The rails and belt under a moving work table must be shielded from drips of adhesive and dropped screws. The cover stays still while the table's saddle passes round it. We need 500 a year.

Heights are from the top of two end blocks that carry the cover.
- The blocks are 122 mm wide and 14 mm long, with centres 538 mm apart. Each has two M3 threads, 40 mm either side of the centre line.
- The machine bed allows 556 mm of length.
- The table's underside passes 4.5 mm above the blocks.
- The saddle passes below: its top is at −14.5 mm in the middle and −16.5 mm from 58 to 66 mm off the centre line. Beyond 66 mm it rises to the table.
- Someone may lean on the middle with 100 N; the cover must not touch the saddle.

Between a table at +4.5 mm and a saddle at −16.5 mm there is room for a shallow channel, and its section is constant, so it is a length of 6063-T6 extrusion, 554 mm long.

The top is 2.5 mm thick, leaving 2 mm under the table. It is 128 mm wide, which leaves 2 mm to the rising saddle on each side and 0.5 mm inside to the blocks. The skirts reach down 18 mm from the top and stop 1 mm above the saddle.

The skirts also carry the load. With them the section has about 6,800 mm⁴, and 100 N in the middle of a 538 mm span bends it 0.7 mm, less than the 1 mm gap. The flat top alone has 167 mm⁴ and would sag into the saddle.

Four countersunk M3 holes keep the screw heads out of the table's way.

The part in CadQuery (millimetres):

```python
"""Y cover. z = 0 is its top face, 2.5 mm above the tops of the end blocks; x runs along its length."""

import cadquery as cq

CLEAR = {3: 3.4, 4: 4.5, 5: 5.5, 6: 6.6}
COVER_HALF = 64
COVER_L = 554
COVER_SKIRT = 18
COVER_T = 2.5
Y_BLOCK_U = 269
COVER_SCREW = 40
COUNTERSINK = 6.72

Y_COVER_SCREWS = [(e * Y_BLOCK_U, s * COVER_SCREW) for e in (-1, 1) for s in (-1, 1)]

inner = COVER_HALF - COVER_T

result = (
    cq.Workplane("YZ")
    .moveTo(0, 0)
    .lineTo(COVER_HALF - 2.5, 0)
    .tangentArcPoint((COVER_HALF, -2.5), relative=False)
    .lineTo(COVER_HALF, -COVER_SKIRT + 0.5)
    .tangentArcPoint((COVER_HALF - 0.5, -COVER_SKIRT), relative=False)
    .lineTo(inner + 0.5, -COVER_SKIRT)
    .tangentArcPoint((inner, -COVER_SKIRT + 0.5), relative=False)
    .lineTo(inner, -COVER_T - 0.4)
    .tangentArcPoint((inner - 0.4, -COVER_T), relative=False)
    .lineTo(0, -COVER_T)
    .close()
    .extrude(COVER_L / 2, both=True)
    .mirror("XZ", union=True)
    .faces(">Z").workplane(origin=(0, 0, 0))
    .pushPoints(Y_COVER_SCREWS)
    .cskHole(CLEAR[3], COUNTERSINK, 90)  # for ISO 10642 M3
)
```
